This part joins the right lower link and the top link of a Category 0 tractor hitch to a rake's cross tube. Datum: the tube's axis at the frame's centre.

- The tube is 50 mm square and runs out to 255 mm. The leg's outer face stands at 251 mm and is welded to it.
- A 16 mm threaded stud bolts through at tube height, 63 mm ahead of the axis, its collar on the outer face.
- The 15.9 mm top pin lies 310 mm up and 6 mm behind the axis. The leg's inner face there is 26.5 mm from centre.

The top pin pushes rearward with 1,080 N and the stud pulls forward with 2,080 N. A beam turns underneath, so keep within 60 mm below the axis. Outdoor use in wet soil. Quantity: 1,500 of this hand a year.

One folded plate can hold both hitch points and needs no weld between them. It rises from the lug, bends inward at the knee, climbs at 38 degrees and bends upright again to form the ear.

The top-pin load acts 216 mm inboard of the upright and twists it with 234 N m. On a section 74 mm wide, shear is 3T/(bt²): 148 MPa at 8 mm and 263 MPa at 6 mm. S355 yields in shear at about 205 MPa, so the plate is 8 mm S355MC. This is the cold-forming grade; plain S355 can crack when 8 mm plate is folded at 10 mm.

It is laser cut flat and folded twice at 10 mm inside radius. The 51 mm window takes the largest stock tube. Both pin holes are 16.5 mm, to leave play after powder coating. The lug is 74 mm high, so it reaches only 37 mm below the axis. Its nose and the ear are rounded at 24 mm.

The part in OpenSCAD (millimetres):

```openscad
// Right leg.

$fn = 96;

PLATE = 8;
PLATE_R = 10;
TUBE = 50;
TUBE_R = 6;
HITCH_HOLE = 16.5;
MAST_H = 310;
FRAME_W = 502;
EAR_GAP = 53;
LEG_W = 74;
LEG_X = 6;
LEG_SLOPE = 38;
KNEE_Z = 85;
LEG_FRONT = LEG_X - LEG_W / 2;
LEG_REAR = LEG_X + LEG_W / 2;
LUG_H = 74;
LUG_NOSE = -92;
LOWER_PIN_X = -63;
EAR_TOP = MAST_H + 21;
EAR_R = 24;
CORNER_R = 8;
TUBE_WINDOW = TUBE + 1;  // takes the largest stock tube
KNEE_Y = (FRAME_W - PLATE) / 2;  // middle of the plate
EAR_Y = (EAR_GAP + PLATE) / 2;
NECK_Z = KNEE_Z + (KNEE_Y - EAR_Y) * tan(LEG_SLOPE);

// Centres of the sheet's two bends, [y, z]
half = PLATE / 2;
bend = 90 - LEG_SLOPE;
bend_r = PLATE_R + half;  // to the middle of the plate
setback = bend_r * tan(bend / 2);
knee = [KNEE_Y - bend_r, KNEE_Z - setback];
neck = [EAR_Y + bend_r, NECK_Z + setback];

function arc(centre, r, from, to) =
    let (n = ceil($fn * abs(to - from) / 360))
    [for (i = [0:n])
        let (a = from + (to - from) * i / n)
        centre + r * [cos(a), sin(a)]];

module sheet() {
    rotate([90, 0, 90])
        linear_extrude(4 * LEG_W, center = true)
            polygon(concat(
                [[KNEE_Y + half, -LUG_H]],
                arc(knee, PLATE_R + PLATE, 0, bend),
                arc(neck, PLATE_R, 180 + bend, 180),
                [[EAR_Y + half, EAR_TOP + 1], [EAR_Y - half, EAR_TOP + 1]],
                arc(neck, PLATE_R + PLATE, 180, 180 + bend),
                arc(knee, PLATE_R, bend, 0),
                [[KNEE_Y - half, -LUG_H]]
            ));
}

// The leg seen from the side
module outline() {
    offset(r = -CORNER_R) offset(delta = CORNER_R) {
        // lug
        hull() {
            for (z = [-1, 1]) {
                translate([LUG_NOSE + EAR_R, z * (LUG_H / 2 - EAR_R)])
                    circle(EAR_R);
                translate([LEG_REAR - CORNER_R, z * (LUG_H / 2 - CORNER_R)])
                    circle(CORNER_R);
            }
        }
        // upright
        hull() {
            for (x = [LEG_FRONT + EAR_R, LEG_REAR - EAR_R])
                translate([x, EAR_TOP - EAR_R])
                    circle(EAR_R);
            for (x = [LEG_FRONT + CORNER_R, LEG_REAR - CORNER_R])
                translate([x, -LUG_H / 2 + CORNER_R])
                    circle(CORNER_R);
        }
    }
}

module window() {
    translate([0, (TUBE_WINDOW - TUBE) / 2])  // the tube lies on the window's sill
        offset(r = TUBE_R)
            square(TUBE_WINDOW - 2 * TUBE_R, center = true);
}

module pins() {
    for (p = [[LOWER_PIN_X, 0], [LEG_X, MAST_H]])
        translate(p)
            circle(d = HITCH_HOLE);
}

intersection() {
    sheet();
    translate([0, FRAME_W, 0])
        rotate([90, 0, 0])
            linear_extrude(FRAME_W)
                difference() {
                    outline();
                    window();
                    pins();
                }
}
```
